This plate closes the gear room at the back of a robot's elbow and holds the ends of two concentric shafts. Datum: the shafts' line; y left, z up, in mm.

- Housing: flat face behind a 0.5 mm gasket, opening 160 × 190 centred at z = −21. M6 threads at (±88, −25), (±87, 35), (±35, 83), (0, −126), (87, −80); 6 mm pins at (−60, 80), (60, −123), the second a diamond pin.
- Front: a 40 mm tube in a 40 × 52 × 7 bearing, ending flush with the bearing's rear side.
- Back: a 25 mm shaft in a 25 × 37 × 7 bearing, which must slide a few tenths as the arm warms.
- Motor at (−46.5, −80.5): 70 mm pilot, four M5 on a 90 mm circle; its 58 mm pinion passes through.
- A bridge with two 3.4 kg motors: M6 at (±58, ±22).

Gear and belt forces stay under 1,000 N. Grease inside, dry outside: both bearings are sealed, the motor has an O-ring in its flange, and all screws are set with threadlocker.

Both bearings and the motor bore must agree with each other, so I put all three in one piece, milled from 6061 plate in two set-ups. With forces below 1,000 N, aluminium is strong enough.

Thickness follows from the seats. The front bearing takes 7 mm, plus 1 mm of relief so that the turning tube and inner ring don't rub. The rear seat is 8 mm deep for a 7 mm bearing, which gives it 1 mm to slide. A 4 mm web with a 33 mm hole separates them: 20 mm in all. The front seat is 0.015 mm under size to grip its ring; the rear one lets its ring move. The grip holds only while the plate is cool: on 52 mm, aluminium outgrows steel by 0.0006 mm per degree, so 25 degrees of warming frees the ring. The front ring is therefore set in medium-strength retaining compound as well. Over the seat's 1,060 mm², 1,000 N asks less than 1 N/mm² of it, and such a compound bears several. Wipe ring and seat free of grease, and put the compound on the ring alone: the seat's edge then keeps the surplus away from the turning tube.

The outline is 198 × 236 mm with 44 mm corners, to cover the gasket all round. Counterbores sink the eight screw heads, so that pulley and motors have a flat back to work against. The bridge's four threads run right through into the grease room, and only the threadlocker on their screws seals them: coat the full 12 mm that engages. The outside is painted.

The part in FreeCAD (millimetres):

```python
"""Gear plate. x points forward, y left and z up. The shafts' line lies at z = 230, and the plate from x = -145 to -125."""

import math

import FreeCAD as App
import Part
from FreeCAD import Vector

X = Vector(1, 0, 0)

FOREARM_UP = 230
PITCH = {5: 0.8, 6: 1}
TAP_DRILL = {5: 4.2, 6: 5}
CLEARANCE = {5: 5.5, 6: 6.6}
COUNTERBORE = {5: 10, 6: 11}
BEARINGS = {"6805": (25, 37, 7), "6808": (40, 52, 7)}
PIN_D = 6
PIN_HOLE = 10
LEAD_IN = 1  # chamfer on the motor's bore; the bearing seats have 0.5

# 1 kW, 3.2 N m
MOTOR_FLANGE, MOTOR_PILOT, MOTOR_CIRCLE = 8, 70, 90
MOTOR_SCREW, MOTOR_SCREW_LENGTH = 5, 16
ELBOW_BACK = -125
GASKET_T = 0.5


def behind(x, angle=0, out=0):
    """A point at the elbow's back, this far out from the forearm's line at this angle from straight down."""
    way = Vector(0, math.sin(math.radians(angle)), -math.cos(math.radians(angle)))
    return Vector(x, 0, FOREARM_UP) + way * out


def ring(centre, circle, count, start=0.5):
    """Points on a circle that faces along x."""
    angles = [2 * math.pi * (k + start) / count for k in range(count)]
    return [centre + Vector(0, math.cos(a), math.sin(a)) * (circle / 2) for a in angles]


ROLL_MODULE, ROLL_TEETH, ROLL_PINION_TEETH, ROLL_ANGLE = 2, 66, 27, -30
ROLL_CENTRES = ROLL_MODULE * (ROLL_TEETH + ROLL_PINION_TEETH) / 2
GEAR_PLATE_T, GEAR_PLATE_SIZE, GEAR_PLATE_Z, GEAR_PLATE_R = 20, (198, 236), 207, 44
GEAR_PLATE_BACK = ELBOW_BACK - GEAR_PLATE_T
SHAFT_WAY, RING_RELIEF = 33, (46, 8)
GEAR_PLATE_SEAT = ELBOW_BACK + GASKET_T
GEAR_PLATE_SCREW, GEAR_PLATE_GRIP = 6, 13
GEAR_PLATE_SCREWS = [Vector(GEAR_PLATE_SEAT - GEAR_PLATE_GRIP, y, z) for y, z in ((-88, 205), (88, 205), (-87, 265), (87, 265), (-35, 313), (35, 313), (0, 104), (87, 150))]
GEAR_PLATE_PINS = [Vector(GEAR_PLATE_SEAT, y, z) for y, z in ((-60, 310), (60, 107))]
ROLL_MOTOR = behind(GEAR_PLATE_BACK, ROLL_ANGLE, ROLL_CENTRES)
ROLL_MOTOR_SCREWS = ring(ROLL_MOTOR, MOTOR_CIRCLE, 4)
BRIDGE_SCREW = 6
BRIDGE_SCREWS = [Vector(GEAR_PLATE_BACK, s * 58, FOREARM_UP + z) for s in (-1, 1) for z in (-22, 22)]
SEAT_UNDER = 0.015  # off bores that grip a bearing (N7)


def seat(d, deep, place, into, lead=LEAD_IN):
    """What a bore with a lead-in takes away, from the face at place."""
    return [Part.makeCylinder(d / 2, deep, place, into), Part.makeCone(d / 2 + lead, d / 2, lead, place, into)]


def drilled(d, deep, place, into):
    """A blind hole with the drill's point at its end."""
    return [Part.makeCylinder(d / 2, deep, place, into), Part.makeCone(d / 2, 0, 0.3 * d, place + into * deep, into)]


def thread_depth(d, length, grip):
    return math.ceil(length - grip + 1.5 * PITCH[d])


def tapped(d, length, grip, places):
    """The holes that these screws go into."""
    deep = thread_depth(d, length, grip)
    tools = []
    for p in places:
        tools.append(Part.makeCylinder(d / 2, deep, p, X))
        tools += drilled(TAP_DRILL[d], deep + math.ceil(2 * PITCH[d]), p, X)
    return tools


def passing(d, grip, places, sunk):
    """The holes that these screws pass; sunk: the height of the counterbore."""
    tools = []
    for p in places:
        tools.append(Part.makeCylinder(CLEARANCE[d] / 2, grip + 1, p, X))
        tools.append(Part.makeCylinder(COUNTERBORE[d] / 2, sunk, p, -X))
    return tools


def through(d, place, deep):
    return Part.makeCylinder(d / 2, deep + 2, place - X, X)


REAR_FLOAT = 1  # a bearing at the forearm's front end locates the 25 mm shaft; the outer ring of the one here slides in an H7 seat as the forearm warms
REAR_SEAT = BEARINGS["6805"][1], BEARINGS["6805"][2] + REAR_FLOAT
ROLL_TUBE_SEAT = BEARINGS["6808"][1] - SEAT_UNDER, BEARINGS["6808"][2]  # the ring is also set in retaining compound, which holds it when the plate is warm

back, front = behind(GEAR_PLATE_BACK), behind(ELBOW_BACK)
width, height = GEAR_PLATE_SIZE
plate = Part.makeBox(GEAR_PLATE_T, width, height, Vector(GEAR_PLATE_BACK, -width / 2, GEAR_PLATE_Z - height / 2))
plate = plate.makeFillet(GEAR_PLATE_R, [e for e in plate.Edges if abs(e.Length - GEAR_PLATE_T) < 0.001])

tools = seat(*REAR_SEAT, back, X, 0.5) + seat(*ROLL_TUBE_SEAT, front, -X, 0.5) + seat(MOTOR_PILOT, GEAR_PLATE_T + 1, ROLL_MOTOR, X)
tools += [through(SHAFT_WAY, back, GEAR_PLATE_T), Part.makeCylinder(RING_RELIEF[0] / 2, RING_RELIEF[1], front, -X)]
tools += passing(GEAR_PLATE_SCREW, GEAR_PLATE_GRIP, GEAR_PLATE_SCREWS, 8)
tools += tapped(MOTOR_SCREW, MOTOR_SCREW_LENGTH, MOTOR_FLANGE, ROLL_MOTOR_SCREWS)
tools += [through(BRIDGE_SCREW, p, GEAR_PLATE_T) for p in BRIDGE_SCREWS]
for p in GEAR_PLATE_PINS:
    tools += drilled(PIN_D, PIN_HOLE, p, -X)

for tool in tools:
    plate = plate.cut(tool)

result = plate.removeSplitter()
Part.show(result)
```
